Inside a hopping toy, an 11 g motor has 0.1 mm of end play under its stops and would rattle; something soft must fill the 2.0 mm gap between its end and the circuit board above. With the motor's axis as datum, the end face is a 15.5 mm circle cut by flats at x = ±6, with a bearing cap 4.5 mm across and 1.2 mm high in the middle and two solder tags, 1.2 mm long in x, centred at (3, ±4.2), which must stay free with their leads. The yearly number is 200,000, and it has to stay on the motor during assembly.

Foam 3 mm thick, pressed to 2 mm, keeps a steady light push on the motor and tolerates scatter in the gap. Die-cutting from adhesive-backed sheet is the cheapest way to a flat soft piece, and the adhesive holds it on the motor until the board goes on.

The outline is a U. It is 10.8 mm wide and runs from x = -5.4 to 1.9, so it stays on the end face and stops 0.5 mm short of the tags. A 4.8 mm slot with a round end clears the bearing cap by 0.15 mm all round and opens toward the tags. That leaves 3 mm of foam in both legs and behind the cap, wide enough to cut and handle. The corners are rounded by 1 mm.

CAD program (OpenSCAD, mm):

```openscad
// Motor pad.

$fn = 96;

PAD_CORNER = 1;
MOTOR_PAD_BACK = -5.4;
MOTOR_PAD_FRONT = 1.9;
MOTOR_PAD_W = 10.8;
MOTOR_PAD_SLOT = 4.8;
MOTOR_PAD_T = 3;

module outline() {
    offset(r = PAD_CORNER) offset(delta = -PAD_CORNER)
        difference() {
            translate([MOTOR_PAD_BACK, -MOTOR_PAD_W / 2])
                square([MOTOR_PAD_FRONT - MOTOR_PAD_BACK, MOTOR_PAD_W]);
            // clears the motor's bearing cap
            hull()
                for (x = [0, MOTOR_PAD_SLOT])
                    translate([x, 0]) circle(d = MOTOR_PAD_SLOT);
        }
}

linear_extrude(height = MOTOR_PAD_T) outline();
```
